The cutter deck of a slope mower is a 5 mm steel channel, open downward, 840 mm wide inside and with 5 mm inside bend radii. It needs a part across its underside, 56 mm ahead of two guide posts that stand 350 mm either side of the middle, to stiffen it against the posts (up to 51 N m of bending from each) and to carry a rubber curtain 764 mm wide, whose six 6.6 mm holes lie 40, 190 and 350 mm either side of the middle and 22 mm below the deck's underside. Wet grass and stones strike it; 300 are needed a year.

The deck is thin and wide, so it needs depth close to the posts. I use an upright plate of 5 mm S235, 840 mm long to reach both skirts and 45 mm deep, welded in. Its section modulus is 5 x 45² / 6 = 1,690 mm³, so one post's 51 N m alone would stress it to 30 MPa. The curtain's bolt holes fall within half a millimetre of mid-depth, where they cost almost no bending strength.

Both upper corners are cut off by 7 mm to clear the 5 mm radii inside the deck's bends; square corners would hold the plate off the sheet. The outline and the six 6.6 mm holes come off the laser in one cut, with no folding. It is powder coated together with the deck.

The model, in FreeCAD:

```python
"""Baffle. Stiffens the deck ahead of the front posts and carries the front curtain.

Drawn lying flat: x runs across from the deck's middle, and y points up, with 0 at the deck's underside.
"""

import FreeCAD as App
import Part
from FreeCAD import Vector

PLATE = 5
CLEAR = {3: 3.4, 4: 4.5, 5: 5.5, 6: 6.6, 8: 9, 10: 11, 12: 13.5, 16: 17.5}
DECK_W = 850
DECK_TOP = 180
BAFFLE_H = 45
CURTAIN_BOLTS_X = (-350, -190, -40, 40, 190, 350)
FRONT_CURTAIN_Z = 153


def outline(points, z=0):
    """A closed face through corners (u, v), at height z."""
    corners = [Vector(u, v, z) for u, v in points]
    return Part.Face(Part.makePolygon(corners + corners[:1]))


def holes(shape, d, points):
    """The shape with holes through the plate at points (x, y)."""
    return shape.cut([Part.makeCylinder(d / 2, 2 * PLATE, Vector(x, y, -PLATE)) for x, y in points])


DECK_UNDER = DECK_TOP - PLATE

half = DECK_W / 2 - PLATE
baffle = outline([(7 - half, 0), (-half, -7), (-half, -BAFFLE_H), (half, -BAFFLE_H), (half, -7), (half - 7, 0)], -PLATE / 2).extrude(Vector(0, 0, PLATE))
baffle = holes(baffle, CLEAR[6], [(x, FRONT_CURTAIN_Z - DECK_UNDER) for x in CURTAIN_BOLTS_X])

result = baffle
Part.show(result)
```
